Back half of a handheld cell counter's case, wiped with ethanol; 3,000 a year. In mm, x runs to the nose at 288.5, z forward from the seam; before x 85 the seam bends back 44° at radius 40. The front half joins by 2.9 screws at x 82, 162 (from behind) and 258.5 (from the front). The main board's underside is at z 1.4, screwed at x 107, y −7.6 and x 243, y 6.8. The head holds a 42 × 30 × 8 cell under a 53 × 49.4 board. A 12 × 2.2 sensor, 16 wide from 20 behind its leading end, enters at the nose, its back at z −2.5, and stops at x 263 under 40 N, roofed by a contact comb up to 14 wide under the main board. Behind it slides a cover 11 wide with 13 wide rails; its 3.5 spigot, at z −6.2, enters a union at x 248, and its 7.6 wide tab latches at x 253. Openings serve a finger wheel (x 94, 4.5 thick), a 9 × 13 contact block (x 235) and a Mini-B plug.

The many seats and the yearly number point to one moulding. I choose PC-ABS with 2.2 mm walls, tough enough for snap hooks. It draws square to the handle, so pins, rests and fences in the bent head stand along that pull, and the shoulders get up to 15° of draft. The sensor's slot, the rail grooves, the spigot's bore, the hooks' barbs and the plug's notch are undercut in that pull, so the tool needs slides or lifters for them.

The sensor's end wall takes 40 N. It is only 1.5 mm thick, so a rib 4.4 mm wide ties the wall to the nose's screw boss. The slot is 12.4 mm wide, and two ledges keep 0.1 mm over the sensor's end. Below the deck, the cover's channel leaves 0.15 mm a side. The contact block's opening is 9.3 × 13.3 mm at the outer skin, which leaves at least 0.15 mm a side. Cut to the block's own 9 × 13 mm with 1° of draft, it would leave only 0.01 mm a side there, and the block might not go in.

The boss at x 162 supports the board from behind, and its screw passes through the board into the front half, clamping it. In the head, four 1.8 mm pins locate board and front half. Two hooks, 1.6 mm thick, hold the top end shut where there is no screw; their 30° catches let it be levered open.

The model, in CadQuery:

```python
"""Rear shell."""

import math
import cadquery as cq

TILT, BEND_R, BEND_END = 44, 40, 85
TOP, MOUTH, STEP, PORT_END, NOSE = -7, 89, 250, 284, 288.5
WALL, TOP_R, TOP_LEAN = 2.2, 5, 0.1
PLAN = [(TOP, 27.5), (52, 27.5), (63, 25.6), (72, 22.4), (83, 17.6), (MOUTH, 16), (96, 15.4), (212, 15.5), (234, 15.2), (243, 14), (STEP, 12.2),
        (258, 10.6), (265, 10.1), (278, 9.8), (283, 8.8), (286.5, 6.4), (NOSE, 3.4)]  # station, half width
BACK = [(TOP, 13, 5, 5), (46, 13, 4.4, 5), (58, 13.2, 7, 9), (70, 13.5, 11.5, 12), (84, 14, 13, 12), (92, 15.2, 11, 11), (100, 16.6, 10.5, 11), (106, 13.4, 11, 10), (113, 8.4, 11, 7.5),
        (121, 7.2, 11.5, 6.5), (130, 7.9, 11.5, 7), (139, 7.6, 11.5, 6.5), (149, 8.6, 11, 7), (159, 8.2, 11, 7), (169, 9.2, 11, 7.5), (178, 9, 11, 7.5), (191, 11.4, 11, 9),
        (218, 13.2, 10, 9), (238, 13.2, 9, 9), (246, 13, 8, 8), (STEP + 1, 10.8, 7, 7), (256, 10.6, 6.5, 6.5), (260, 8.4, 7, 6.5), (276, 8.2, 6, 5.5), (PORT_END, 7, 5, 5)]
BACK_DRAFT = [(TOP, 4), (10, 4), (48, 10), (60, 15), (70, 13), (92, 2), (PORT_END, 2)]  # station, degrees: the shoulders draw along the handle's pull
TONGUE = (19, 281, 1.2)  # from x, to x, height
WELL_D, BOSS_D, CLEAR_D, PILOT_D = 6.4, 6, 3.2, 2.4  # for 2.9 screws
SMALL_BOSS_D = 4.8
SMALL_PILOT_D = 1.7
KNEE_X, KNEE_JOINT, KNEE_SEAT = 82, -3.5, -5.5
MID_X, MID_SEAT = 162, -0.4
NOSE_X = 258.5
NOSE_JOINT = 6
POSTS = [(s, y) for s in (27, 47) for y in (-22.6, 22.6)]
PIN_D = 1.8
PIN_L = 6.5
HOOK_X, HOOK_Y, HOOK_T, HOOK_BARB, HOOK_ROOT, HOOK_Z = (16, 20), 23.4, 1.6, 0.85, -51.4, -40
HOOK_SLOPE = math.tan(math.radians(30))  # of the catch: with the screws out, the shells can be levered apart
BOARD_T = 1.2
HEAD_BOARD_Z = 2
TOP_REST = (18, 18)  # x and y of the rests under that board's top end
CELL = (42, 30, 8)
USB_AT, USB_NOTCH, USB_RECESS = 13, (8.6, 4.8, 24.8), (11.6, 8.8, 26.25)  # USB Mini-B, for the plug's shell and for its grip: length, height, floor
BOARD_Z = 1.4
BOARD_SCREWS = [(107, -7.6), (243, 6.8)]
BOARD_RIBS = [(98.7, 5.75), (210, 10.8)]
WHEEL_X = 94
WHEEL_T = 4.5
WHEEL_WINDOW = 9.7
DOCK_X, DOCK = 235, (9, 13)
SENSOR = [(0, 4.7), (3.5, 6), (20, 6), (20, 8), (30, 8), (30, 6.6), (40, 6.6), (47, 4.1), (65, 4.1), (69, 3.1), (75, 3), (86, 1.2)]  # from its top end, half width
SENSOR_T, SENSOR_STOP, SLOT_W = 2.2, 263, 12.4
SEAL_X = SENSOR_STOP + 7
DECK_TOP, DECK_T, LEDGE_END, LEDGE_Y = -2.5, 1, 269, 4.1
ROOF_Z = DECK_TOP + SENSOR_T + 0.1
COMB_HALF = 7
DUCT_Z = -6.2
SPIGOT_D = 3.5
UNION_X = 248
COVER_Z = DECK_TOP - DECK_T - 0.25
LAND_W = 9
COVER_X = 258
COVER_W = 11
RAIL_W = 13
RAIL_T = 1.2
TAB_W = 7.6
TAB_Z = -10
CATCH_X = 253


def through(table, s):
    """The row at s, on curves through the table's rows that never overshoot them."""
    k = min(max(sum(row[0] <= s for row in table) - 1, 0), len(table) - 2)
    step = table[k + 1][0] - table[k][0]
    t, row = (s - table[k][0]) / step, []
    for i in range(1, len(table[0])):
        rates = [(b[i] - a[i]) / (b[0] - a[0]) for a, b in zip(table, table[1:])]
        slopes = [rates[0], *(2 * p * q / (p + q) if p * q > 0 else 0 for p, q in zip(rates, rates[1:])), rates[-1]]
        row.append((1 + 2 * t) * (1 - t) ** 2 * table[k][i] + t * t * (3 - 2 * t) * table[k + 1][i] + step * t * (1 - t) * ((1 - t) * slopes[k] - t * slopes[k + 1]))
    return row


def inside(table, s, inset):
    """The table's first size at s, less a wall measured square to the surface."""
    return through(table, s)[0] - inset * math.hypot(1, (through(table, s + 1)[0] - through(table, s - 1)[0]) / 2)


def turn_at(s):
    return min(max(BEND_END - s, 0) / BEND_R, math.radians(TILT))


def station(s):
    turn = turn_at(s)
    return (
        cq.Location((BEND_END, 0, -BEND_R))
        * cq.Location((0, 0, 0), (0, 1, 0), -math.degrees(turn))
        * cq.Location((s - BEND_END + turn * BEND_R, 0, BEND_R))
    )


HEAD = station(0)


def smooth(poles):
    """A uniform cubic B-spline over these poles, clamped at both ends."""
    last = len(poles) - 3
    points = [poles[0]]
    for k in range(1, last):
        a, b = (1 / 4 if k == end else 1 / 6 for end in (1, last - 1))
        points.append(poles[k] * a + poles[k + 1] * (1 - a - b) + poles[k + 2] * b)
    points.append(poles[-1])
    tangents = [(poles[1] - poles[0]) * 3, (poles[-1] - poles[-2]) * 3]
    return cq.Edge.makeSpline(points, tangents=tangents, parameters=[float(k) for k in range(last + 1)], scale=False)


def arch(w, foot, h, ry, rz, lean, draft):
    """A section: drafted sides from foot, two corners and a flat top."""
    ry, rz = min(max(ry, 0.6), w - draft * h - 0.6), min(max(rz, 0.6), h - max(foot, 0) - 0.5)
    half = [(w, foot), (w, (foot + h - rz) / 2)] + [(w - ry + ry * math.cos(k * math.pi / 10), h - rz + rz * math.sin(k * math.pi / 10)) for k in range(6)]
    half = [(y - draft * n, n) for y, n in half]
    half.append((half[-1][0] / 2, h))
    points = [cq.Vector(lean * n, y, -n) for y, n in half + [(0, h)] + [(-y, n) for y, n in reversed(half)]]
    return cq.Wire.assembleEdges([smooth(points), cq.Edge.makeLine(points[-1], points[0])])


def stations(start, end, step):
    count = round((end - start) / step)
    return [start + (end - start) * k / count for k in range(count + 1)]


def from_top(inset, end, step):
    """Stations from the head's rounded top, each with what that round takes off and with its lean."""
    r = TOP_R - inset
    rows = [(TOP + TOP_R - r * math.cos(a), r - r * math.sin(a)) for a in map(math.radians, (10, 30, 50, 70, 90))]
    rows += [(s, 0) for s in [TOP + TOP_R + 1.5] + stations(TOP + TOP_R + 3.5, end, step)]
    return [(s, off, TOP_LEAN * max(1 - (s - TOP) / 30, 0)) for s, off in rows]


def back(inset=0, end=PORT_END):
    """The rear body, with the wheel's brow and the finger scallops."""
    wires = []
    for s, off, lean in from_top(inset, end, 3):
        _, ry, rz = through(BACK, s)
        lean -= 0.04 * max(1 - (end - s) / 9, 0)
        draft = math.tan(math.radians(through(BACK_DRAFT, s)[0]))
        section = arch(inside(PLAN, s, inset) - off, -1 - inset, inside(BACK, s, inset) - off, ry - inset - off, rz - inset - off, lean, draft)
        wires.append(section.moved(station(s)))
    return cq.Solid.makeLoft(wires)


def band(inset, high):
    """The plan along the seam, set in by inset: it gives the tongue that enters the front half."""
    wires = []
    for s in stations(-1, TONGUE[1], 4):
        w = inside(PLAN, s, inset)
        section = cq.Wire.makePolygon([cq.Vector(0, y, z) for y, z in ((w, -0.4), (w, high), (-w, high), (-w, -0.4))], close=True)
        wires.append(section.moved(station(s)))
    return cq.Solid.makeLoft(wires).cut(rib(0, TONGUE[0], -40, 40, 0, -60, 0))


def behind_seam():
    """All that lies on the rear shell's side of the seam."""
    bend = BEND_END - BEND_R * math.radians(TILT)
    places = [station(s).toTuple()[0] for s in (TOP - 90, bend, (bend + BEND_END) / 2, BEND_END)]
    a, b, c, d = ((x, z) for x, _, z in places)
    return (
        cq.Workplane("XZ")
        .moveTo(*b)
        .threePointArc(c, d)
        .lineTo(NOSE + 60, 0)
        .lineTo(NOSE + 60, -200)
        .lineTo(a[0], -200)
        .lineTo(*a)
        .close()
        .extrude(90, both=True)
    )


def peg(x, y, d, tip, root, draft=0.7):
    """A drafted round along z: d across at its tip, wider at its root."""
    height = abs(root - tip)
    return cq.Solid.makeCone(d / 2, d / 2 + height * math.tan(math.radians(draft)), height, cq.Vector(x, y, tip), cq.Vector(0, 0, root - tip))


def rib(x0, x1, y0, y1, tip, root, draft=0.7):
    """A drafted block along z, to these sizes at its tip."""
    (y0, y1), more = sorted((y0, y1)), abs(root - tip) * math.tan(math.radians(draft))
    wires = []
    for z, m in ((tip, 0), (root, more)):
        corners = [(x0 - m, y0 - m), (x1 + m, y0 - m), (x1 + m, y1 + m), (x0 - m, y1 + m)]
        wires.append(cq.Wire.makePolygon([cq.Vector(x, y, z) for x, y in corners], close=True))
    return cq.Solid.makeLoft(wires, True)


def group(solids):
    """Several solids, to be added or cut together."""
    return cq.Workplane().newObject(solids)


def under(height):
    """All of the head that lies under this height over its seam."""
    return rib(-40, 80, -40, 40, height, -40, 0).moved(HEAD)


def posts():
    """Where the four locating pins cross the head's board, and on which side. They stand square to the handle, so that they draw from the mould."""
    return [(*(HEAD * cq.Location((s, y, HEAD_BOARD_Z + BOARD_T / 2))).toTuple()[0], math.copysign(1, y)) for s, y in POSTS]


def usb_notch():
    return group([rib(USB_AT - long / 2, USB_AT + long / 2, -30, -floor, -high / 2, high / 2, 0).moved(HEAD) for long, high, floor in (USB_NOTCH, USB_RECESS)])


def hook(side):
    """An arm of the rear shell. Its barb catches a ledge in the front shell and keeps the head shut on the display's gasket"""
    back_y, taper, crest = HOOK_Y - HOOK_T, 0.2, HOOK_Z + HOOK_BARB * HOOK_SLOPE
    outline = [(back_y - taper, HOOK_ROOT - 8), (HOOK_Y + taper, HOOK_ROOT - 8), (HOOK_Y, HOOK_Z), (HOOK_Y + HOOK_BARB, crest), (HOOK_Y + HOOK_BARB, crest + 0.4), (HOOK_Y - 0.3, crest + 2.4), (back_y, crest + 2.4)]
    return (
        cq.Workplane("YZ", origin=(HOOK_X[0] - 1, 0, 0))
        .polyline([(side * y, z) for y, z in outline])
        .close()
        .extrude(HOOK_X[1] - HOOK_X[0] + 2)
        .intersect(group([rib(*HOOK_X, -30, 30, HOOK_Z + 3, HOOK_ROOT - 9, 0.6)]))
    )


def cover_bay():
    """The channel in the back of the nose that the filter cover slides along."""
    roof = DECK_TOP - DECK_T
    return (
        cq.Workplane(obj=rib(STEP, COVER_X, -TAB_W / 2 - 0.2, TAB_W / 2 + 0.2, roof, -15))
        .cut(group([rib(CATCH_X, CATCH_X + 1.6, side * (SPIGOT_D / 2 + 0.4), side * 5, TAB_Z + 0.1, 0) for side in (-1, 1)]))  # catches for the tab
        .union(rib(COVER_X - 0.1, NOSE, -COVER_W / 2 - 0.15, COVER_W / 2 + 0.15, roof, -15))
        .union(rib(COVER_X + 3, NOSE, -RAIL_W / 2 - 0.15, RAIL_W / 2 + 0.15, roof, COVER_Z - RAIL_T, 0))
        .union(rib(SEAL_X - LAND_W / 2 - 0.2, NOSE, -LAND_W / 2 - 0.15, LAND_W / 2 + 0.15, DECK_TOP + 0.5, roof, 0))  # the cover's land reaches through the deck
    )


def make_rear_shell():
    """Its screw wells, its windows for wheel and contacts, and the sensor's deck"""
    floor = WALL - BACK[0][1]
    room = (
        cq.Workplane(obj=back(WALL, SENSOR_STOP - 1.5))
        .union(rib(UNION_X - 4.2, UNION_X + 1, -4.1, 4.1, DUCT_Z - 4, -4))
        .cut(group([rib(x - 1.2, x + 1.2, y - 3 * side, y + 8 * side, z + 2, z - 25, 0.6).intersect(under(HEAD_BOARD_Z)) for x, y, z, side in posts()]))  # rests for the head's board
        .cut(group([rib(TOP_REST[0] - 0.7, TOP_REST[0] + 0.7, side * (TOP_REST[1] - 1.8), side * (TOP_REST[1] + 1.8), -44, -60, 0.6).intersect(under(HEAD_BOARD_Z)) for side in (-1, 1)]))
        .cut(group([rib(30, 52, side * (CELL[1] / 2 + 0.9), side * (CELL[1] / 2 + 2), -20, -60, 0.5).intersect(under(floor + 5)) for side in (-1, 1)]))  # fences for the cell
        .cut(group([peg(KNEE_X, 0, WELL_D + 2.8, KNEE_JOINT, -20), peg(MID_X, 0, WELL_D + 2.8, 0, -15), *(peg(x, y, SMALL_BOSS_D, 0, -15) for x, y in BOARD_SCREWS)]))
        .cut(group([rib(UNION_X + 0.05, SENSOR_STOP, -5.6, 5.6, DECK_TOP, -15, 0.5), rib(COVER_X - 1.5, SENSOR_STOP, -12, 12, DECK_TOP, -15)]))  # walls of the cover's bay
        .cut(group([rib(UNION_X - 5.5, UNION_X - 4.3, side * 2.8, side * 15, -1, -15, 0.5) for side in (-1, 1)]))  # slot for the union
        .cut(group([rib(x - 0.7, x + 0.7, side * gap, side * 16, TONGUE[2], -18, 0.55) for x, gap in BOARD_RIBS for side in (-1, 1)]))
        .cut(group([rib(*HOOK_X, side * (HOOK_Y - 0.5), side * 28, HOOK_ROOT, HOOK_ROOT - 9, 0.6) for side in (-1, 1)]))  # roots of the hooks
    )
    outside = behind_seam().cut(group([back(WALL / 2)]))
    duct = cq.Solid.makeCone((SPIGOT_D + 0.2) / 2, (SPIGOT_D + 0.4) / 2, STEP - UNION_X + 1, cq.Vector(UNION_X - 0.5, 0, DUCT_Z), cq.Vector(1, 0, 0))
    return (
        cq.Workplane(obj=back())
        .intersect(behind_seam())
        .union(group([band(WALL / 2 + 0.1, TONGUE[2])]))
        .cut(room)
        .union(group([rib(x - 1.2, x + 1.2, y - 3 * side, y + 2.2 * side, z + 2, z - 6, 0.6).intersect(under(HEAD_BOARD_Z)) for x, y, z, side in posts()]))
        .union(group([peg(x, y, PIN_D, z + PIN_L, z - 3) for x, y, z, _ in posts()]))
        .union(hook(-1).cut(outside))
        .union(hook(1).cut(outside))
        .union(group([peg(MID_X, 0, WELL_D + 1.6, BOARD_Z, -0.5), *(peg(x, y, SMALL_BOSS_D - 0.4, BOARD_Z, -0.5) for x, y in BOARD_SCREWS), peg(NOSE_X, 0, BOSS_D, NOSE_JOINT, DECK_TOP - 0.5)]))
        .union(rib(NOSE_X, SENSOR_STOP - 0.5, -2.2, 2.2, TONGUE[2] - 0.2, DECK_TOP - 0.5))  # ties the nose's boss to the port's end wall
        .cut(cover_bay())
        .cut(group([rib(SENSOR_STOP, NOSE, -SLOT_W / 2, SLOT_W / 2, DECK_TOP, ROOF_Z, 0), rib(SENSOR_STOP + SENSOR[2][0] - 0.3, NOSE, -12, 12, DECK_TOP, 3, 0)]))
        .cut(usb_notch())
        .cut(group([rib(SENSOR_STOP, NOSE, -LEDGE_Y, LEDGE_Y, ROOF_Z, 3, 0), rib(LEDGE_END, NOSE, -COMB_HALF - 0.15, COMB_HALF + 0.15, ROOF_Z, 3, 0)]))  # the comb's seat; two ledges stay over the sensor's end
        .cut(duct)
        .cut(group([peg(KNEE_X, 0, WELL_D, KNEE_SEAT, -20), peg(KNEE_X, 0, CLEAR_D, KNEE_JOINT + 1, KNEE_SEAT - 1), peg(MID_X, 0, WELL_D, MID_SEAT, -15), peg(MID_X, 0, CLEAR_D, 2, MID_SEAT - 1),
                    peg(NOSE_X, 0, PILOT_D - 0.1, DECK_TOP, NOSE_JOINT + 1, 0.55), *(peg(x, y, SMALL_PILOT_D, -7, 2, 0.55) for x, y in BOARD_SCREWS)]))
        .cut(group([rib(WHEEL_X - WHEEL_T / 2 - 0.4, WHEEL_X + WHEEL_T / 2 + 0.4, -WHEEL_WINDOW, WHEEL_WINDOW, -19, -8, 1), rib(DOCK_X - DOCK[0] / 2 - 0.15, DOCK_X + DOCK[0] / 2 + 0.15, -DOCK[1] / 2 - 0.15, DOCK[1] / 2 + 0.15, -14, -6, 1)]))  # the contact block has 0.15 a side
    )


result = make_rear_shell()
```
